One shaft opens and closes both jaws of an underwater gripper. Please design it with its gear. Zero is the outer face of the jaw guide; minus is toward the arm.

Drive comes from a ring with an 11.1 mm hexagon bore, up to −108: 41 N m lasting, 87 in a stall. A friction hub with the same hexagon follows from −107 to −92.5, then a 13.5 bore to −68. It takes 25 N m. A 15 by 24 by 5 bearing sits from −7 to −2. Another shaft's tip reaches −126.

Two racks run on opposite sides, with pitch lines 15 mm from the axis. Each jaw must press with 311 N and travel 63.5 mm. A pin on each rack ends its opening stroke. The jaw slides run at +10. The gripper floods with fresh water. Two a year.

The stall sets the teeth: 87 − 25 = 62 N m, shared by two racks at 15 mm, is 2.07 kN each. With 20 teeth of module 1.5 and 9.2 mm of width, that gives about 470 MPa at the root. Hardened 420 stainless carries this and stands fresh water. Normal gripping takes only 2 × 311 × 0.015 = 9.3 N m.

The racks push from opposite sides, so while both are loaded alike their forces cancel and one bearing beside the gear is enough. In a stall at the open end it is not: the rack whose pin stops first takes all 62 N m, which is 4.1 kN. The teeth carry that, at about 940 MPa, but it is over three times the bearing's static rating of about 1.2 kN. So with this gripper on, the drive must be limited to 38 N m and the jaws must creep onto their stops. One rack then gets at most 13 N m, or 0.87 kN, and gripping needs 25 + 9.3 = 34.3 N m.

Shaft and gear are one piece, turned, milled and hobbed, then hardened and ground. The hexagon is 11.05 across flats and 30 long, enough for both the drive ring and the friction hub. At 41 N m it sees about 160 MPa, and 340 in a stall. Beyond it the shaft is 13 mm round.

It starts at −122, 4 mm clear of the other shaft. The teeth run from 0.3 above the guide to 9.5, just under the slides. Full jaw travel takes 243° of turn.

CAD program (CadQuery, mm):

```python
"""Pinion. The jaw guide's outer face, the brief's zero, is at z = 218 here; z rises away from the arm."""

import math
import cadquery as cq

EDGE = 0.5  # lead-in on turned edges
FIT = 0.025  # radial play of a pilot, taken off the spigot
NIP = (0.008, 0.01, 0.02)  # radial interference of press fits: under 15, up to 60 and over 60 across
SLOW_R = 6.5
HEX_AF = 11.1
PINION_BEARING = (15, 24, 5)
GUIDE_Z = (206, 210, 218)
RAIL_TOP = 227.5
JAW_MODULE = 1.5
JAW_TEETH = 20
JAW_PLAY = 0.06
PINION_HEX_TOP = 126


def nip(d):
    return NIP[(d >= 15) + (d > 60)]


def journal_for(bearing):
    """Radius of a shaft in a bearing: k5 in the small ones."""
    return bearing[0] / 2 + nip(bearing[0]) / (1 if bearing[0] > 60 else 2)


def polar(radius, angle):
    return (radius * math.cos(math.radians(angle)), radius * math.sin(math.radians(angle)))


def gear_outline(plane, module, teeth, backlash):
    """Involute teeth at 20 degrees, each flank drawn as one arc."""
    pitch_r = module * teeth / 2
    base_r, tip_r, root_r = pitch_r * math.cos(math.radians(20)), pitch_r + module, pitch_r - 1.25 * module

    def involute(r):
        a = math.acos(min(base_r / r, 1))
        return math.tan(a) - a

    def half(r):
        return math.degrees((math.pi * module - 2 * backlash) / (4 * pitch_r) + involute(pitch_r) - involute(r))

    def flank(k, r, side):
        return polar(r, 360 * k / teeth + side * half(r))

    wire = plane.moveTo(*flank(0, root_r, -1))
    for k in range(teeth):
        if k > 0:
            wire = wire.lineTo(*flank(k, root_r, -1))
        wire = (
            wire.threePointArc(flank(k, pitch_r, -1), flank(k, tip_r, -1))
            .lineTo(*flank(k, tip_r, 1))
            .threePointArc(flank(k, pitch_r, 1), flank(k, root_r, 1))
        )
    return wire.close()


MIDDLE_Z = 98
PINION_Z = (GUIDE_Z[2] + 0.3, RAIL_TOP)
JOURNAL_R = journal_for(PINION_BEARING)
PINION_SHAFT = [
    (0, MIDDLE_Z - 2),
    (SLOW_R - EDGE, MIDDLE_Z - 2),
    (SLOW_R, MIDDLE_Z - 2 + EDGE),
    (SLOW_R, GUIDE_Z[0] - 2),
    (JOURNAL_R, GUIDE_Z[0] - 1),
    (JOURNAL_R, GUIDE_Z[2] - 2),
    (9 - 0.3, GUIDE_Z[2] - 2),
    (9, GUIDE_Z[2] - 2 + 0.3),
    (9, PINION_Z[0] - EDGE),
    (9 - EDGE, PINION_Z[0]),
    (0, PINION_Z[0]),
]

shaft = cq.Workplane("XZ").polyline(PINION_SHAFT).close().revolve(360, (0, 0), (0, 1))

gear = gear_outline(
    cq.Workplane("XY").workplane(offset=PINION_Z[0]), JAW_MODULE, JAW_TEETH, JAW_PLAY
).extrude(PINION_Z[1] - PINION_Z[0])

around_hex = (
    cq.Workplane("XY")
    .workplane(offset=MIDDLE_Z - 2)
    .circle(2 * SLOW_R)
    .polygon(6, 2 * (HEX_AF / 2 - FIT) / math.cos(math.radians(30)))
    .extrude(PINION_HEX_TOP - MIDDLE_Z + 2)
)

pinion = shaft.union(gear).cut(around_hex)

result = pinion
```
